The padded shin roller of a leg machine slides onto a fixed axle. Its inner end needs a cover that hides the gathered vinyl and gives the pad a firm stop.

- Datum: the roller's end face, 114 mm across with an 8 mm edge radius. The vinyl is gathered by a cord whose hem reaches out to 85 mm diameter.
- The axle is a painted steel tube, 38 mm across.
- A steel collar, 54 mm across, is welded to the axle with its face 12 mm from the datum. Allow for a weld bead of up to 4 mm in the corner.
- A screw at the far end holds the pad lightly against this part. The legs do not load it directly.
- Sweat, skin and bare ankles touch it, so no sharp edges.
- 2,000 a year.

Skin contact, sweat and a light end load suit a plastic moulding, and polypropylene does not rust or mark the vinyl. The part is a shallow dome, 98 mm across and 12 mm high, which exactly fills the space between pad and collar.

Its rim lands on the vinyl between 89 and 96 mm diameter: outside the cord's hem, so the gathers are covered, and inside the roller's rounded edge. The wall grows from about 3 mm at the boss to 4.3 mm just inside the rim, so the rim cools last and may sink slightly.

A central boss guides it on the axle. The bore tapers from 38.4 to 38.6 mm, which gives sliding clearance and draft. Toward the collar it flares to 48 mm to clear the weld bead, and the flat ring outside the flare bears on the collar. There are no undercuts, so a plain two-part mould makes it.

Both outer corners of the rim have a 1 mm radius. Left square, the one against the vinyl, at 98 mm diameter, would be a sharp edge within reach of bare ankles. The mould's halves meet on the short straight wall between the two radii, and any flash there must be trimmed.

The model, in CadQuery:

```python
"""Inner disc."""

import cadquery as cq

AXLE_D = 38
DISC_D = 98
DISC_H = 12
DISC_WALL = 3


def roller_disc(blend, *centre):
    """A shallow dome with its rim on z = 0; centre is the section from the dome's outer face round to its inner face."""
    hub = [(d / 2, z) for d, z in centre]
    outline = (
        cq.Workplane("XY")
        .moveTo(*hub[0])
        .radiusArc((DISC_D / 2, 2.5), 130)
        .lineTo(DISC_D / 2, 0)
        .lineTo(DISC_D / 2 - 4.5, 0)
        .radiusArc(hub[-1], -130)
        .polyline(hub[-2:0:-1], includeCurrent=True)
        .close()
        .val()
    )
    section = (
        cq.Sketch()
        .face(outline)
        .vertices(cq.selectors.BoxSelector((0, 1, -1), (DISC_D / 3, DISC_H + 1, 1)))
        .fillet(blend)
        .reset()
        .vertices(cq.selectors.NearestToPointSelector((DISC_D / 2, 0, 0)))  # ankles touch the rim
        .fillet(1)
        .reset()
        .vertices(cq.selectors.NearestToPointSelector((DISC_D / 2, 2.5, 0)))
        .fillet(1)
        .reset()
    )
    return cq.Workplane("XZ").placeSketch(section).revolve(360, (0, 0, 0), (0, 1, 0))


result = roller_disc(
    3,
    (AXLE_D + 16, DISC_H),
    (AXLE_D + 10, DISC_H),
    (AXLE_D + 0.6, DISC_H - 5),
    (AXLE_D + 0.4, 0),
    (AXLE_D + 6, 0),
    (AXLE_D + 7, 5),
    (AXLE_D + 15, DISC_H - DISC_WALL),
)
```
